We need 1,200 quadcopter arms a year, four per aircraft. Any arm must fit any corner, so two lie upside down. Pupils will break them: keep them cheap.

Datum: aircraft centre, x along the arm. The motor's axis is at x = 97.14, with M3 threads on a 16 mm circle at 45 degrees to x and 8 mm clear in the middle. Two plates clamp the arm out to x = 33.5, with M3 screws at x = 29 and 14.14. The inner screw carries electronics and stays in when an arm is changed. The arm must keep below the line y = x, where the next arm begins, and beyond x + y = 11.7, for a strap. A fixed 5.7 mm screw head stands at (25.1, 8.1).

Thrust is 16 N along the motor's axis; knocks reach 50 N sideways. The propeller, 22 mm above the motor's seat, has 2 mm to spare toward the centre.

Cheap and stiff enough points to phenolic laminate, routed with its length along the fibres.

Thickness follows from the propeller's lean. At 5 mm, with a shank tapering from 9 to 7 mm, 16 N bends the arm about 2.4 mm and leans the propeller 1.2 mm inward. At 4 mm it would lean 2.4 mm and use up the 2 mm. At the outer screw the stress is 16 × 68 / (5.9 × 5² / 6) = 44 MPa, about a third of the laminate's strength.

The inner screw stays put, so the root is an open vee round it, between a short heel and a 5.5 mm foot. A straight pull would drive the foot into the fixed screw head. The foot is therefore skewed 15 degrees, and the arm slides out along it, 0.8 mm clear of the head.

Three motor holes are enough for one motor. They and the clamp hole are 3.1 mm, close on M3, because they locate the parts.

CAD program (CadQuery, mm):

```python
"""Arm."""

import math
import cadquery as cq

ARM_T = 5
MOTOR_DIAGONAL = 194.28
MOTOR_R = MOTOR_DIAGONAL / 2
STACK_PITCH = 20  # 20 x 20 M3 flight controller and speed controller standard
STACK_R = STACK_PITCH / math.sqrt(2)
CLAMP_R = 29
ARM_HOLE_D = 3.1  # close clearance on M3, which locates the arm and the motor
MOTOR_PCD = 16  # 16 mm M3 base pattern of 22xx and 23xx motors
MOTOR_HOLE_ANGLES = (-45, 45, 135)
SHAFT_HOLE_D = 8
HUB_R, LOBE_R = 7, 3.5
TIP_NOTCH_R, SIDE_NOTCH_R, HUB_NOTCH_R = 6, 5, 3
LOBE_FLARE_R, HUB_FLARE_R = 12, 35
NECK_W, SHOULDER_W = 7, 9
SHOULDER_AT, SHOULDER_R = 32, 20
FOOT_SKEW, HEEL_SKEW = 15, 30  # the vee's flanks; the arm is drawn along the foot's, so as to pass the fixed screw head
FOOT_W, FOOT_GAP = 5.5, 0.1
STRAP_WAY = 16.5  # between the front and the rear pair of roots, for a standard battery strap of 15 or 16
TOE_R, HEEL_R, INSTEP_R = 0.5, 2, 10


def polar(r, angle, x=0, y=0):
    return x + r * math.cos(math.radians(angle)), y + r * math.sin(math.radians(angle))


MOTOR_HOLES = [polar(MOTOR_PCD / 2, a, MOTOR_R) for a in MOTOR_HOLE_ANGLES]


def hollow(a, b, r):
    """The concave round of radius r that touches the rounds a and b. A round is (x, y, radius), negative if concave."""
    reach_a, reach_b, span = a[2] + r, b[2] + r, math.dist(a[:2], b[:2])
    turn = math.acos((reach_a**2 + span**2 - reach_b**2) / (2 * reach_a * span))
    return *polar(reach_a, math.degrees(math.atan2(b[1] - a[1], b[0] - a[0]) - turn), *a[:2]), -r


def outline(rounds):
    """The closed wire that runs anticlockwise over these rounds and their common tangents."""
    normals = []
    for a, b in zip(rounds, rounds[1:] + rounds[:1]):
        lean = round((a[2] - b[2]) / math.dist(a[:2], b[:2]), 12)
        normals.append(math.degrees(math.atan2(b[1] - a[1], b[0] - a[0]) - math.acos(lean)))
    x, y, r = rounds[0]
    wire = cq.Workplane("XY").moveTo(*polar(r, normals[-1], x, y))
    for k, (x, y, r) in enumerate(rounds):
        enter, leave, after = normals[k - 1], normals[k], rounds[(k + 1) % len(rounds)]
        sweep = (leave - enter) % (360 if r > 0 else -360)
        wire = wire.threePointArc(*[polar(r, enter + share * sweep, x, y) for share in (0.5, 1)])
        tangent = polar(r, leave, x, y), polar(after[2], leave, *after[:2])
        if math.dist(*tangent) > 1e-4:
            wire = wire.lineTo(*tangent[1])
    return wire.close()


def flare(round_, r, side):
    """The concave round that leads from the arm's neck onto a round of the motor pad."""
    y = side * (NECK_W / 2 + r)
    return round_[0] - math.sqrt((round_[2] + r) ** 2 - (y - round_[1]) ** 2), y, -r


def in_corner(a, b, r):
    """The round of radius r in the corner of two straight edges, each (angle of its outward normal, distance from the origin)."""
    (ax, ay), (bx, by) = polar(1, a[0]), polar(1, b[0])
    across = ax * by - ay * bx
    return ((a[1] - r) * by - (b[1] - r) * ay) / across, ((b[1] - r) * ax - (a[1] - r) * bx) / across, r


def arm_root():
    """The rounds of the root, from the foot's side of the shank round to the heel's side."""
    def past_screw(angle, gap):
        return angle, STACK_R * math.cos(math.radians(angle)) + gap

    notch_r = ARM_HOLE_D / 2
    foot_side, heel_side = (90, SHOULDER_W / 2), (-90, SHOULDER_W / 2)
    foot_back, foot_face = past_screw(90 - FOOT_SKEW, notch_r + FOOT_W), past_screw(-90 - FOOT_SKEW, -notch_r)
    heel_face, butt, strap = past_screw(90 + HEEL_SKEW, -notch_r), (135, -FOOT_GAP / 2), (-135, -STRAP_WAY / 2)
    return [in_corner(foot_side, foot_back, -INSTEP_R), in_corner(foot_back, butt, TOE_R), in_corner(butt, strap, TOE_R),
            in_corner(strap, foot_face, HEEL_R), (STACK_R, 0, -notch_r), in_corner(heel_face, strap, TOE_R), in_corner(strap, heel_side, HEEL_R)]


def arm_outline():
    hub = (MOTOR_R, 0, HUB_R)
    tip_a, tip_b, inner = [(x, y, LOBE_R) for x, y in MOTOR_HOLES]
    shoulder_y = SHOULDER_W / 2 - SHOULDER_R
    return outline([
        *arm_root(), (SHOULDER_AT, -shoulder_y, SHOULDER_R),
        flare(hub, HUB_FLARE_R, -1), hub, hollow(hub, tip_a, HUB_NOTCH_R), tip_a, hollow(tip_a, tip_b, TIP_NOTCH_R),
        tip_b, hollow(tip_b, inner, SIDE_NOTCH_R), inner, flare(inner, LOBE_FLARE_R, 1), (SHOULDER_AT, shoulder_y, SHOULDER_R)])


result = (
    arm_outline()
    .extrude(ARM_T)
    .faces(">Z")
    .workplane(origin=(0, 0, 0))
    .pushPoints([(MOTOR_R, 0)])
    .hole(SHAFT_HOLE_D)
    .pushPoints([(CLAMP_R, 0), *MOTOR_HOLES])
    .hole(ARM_HOLE_D)
)
```
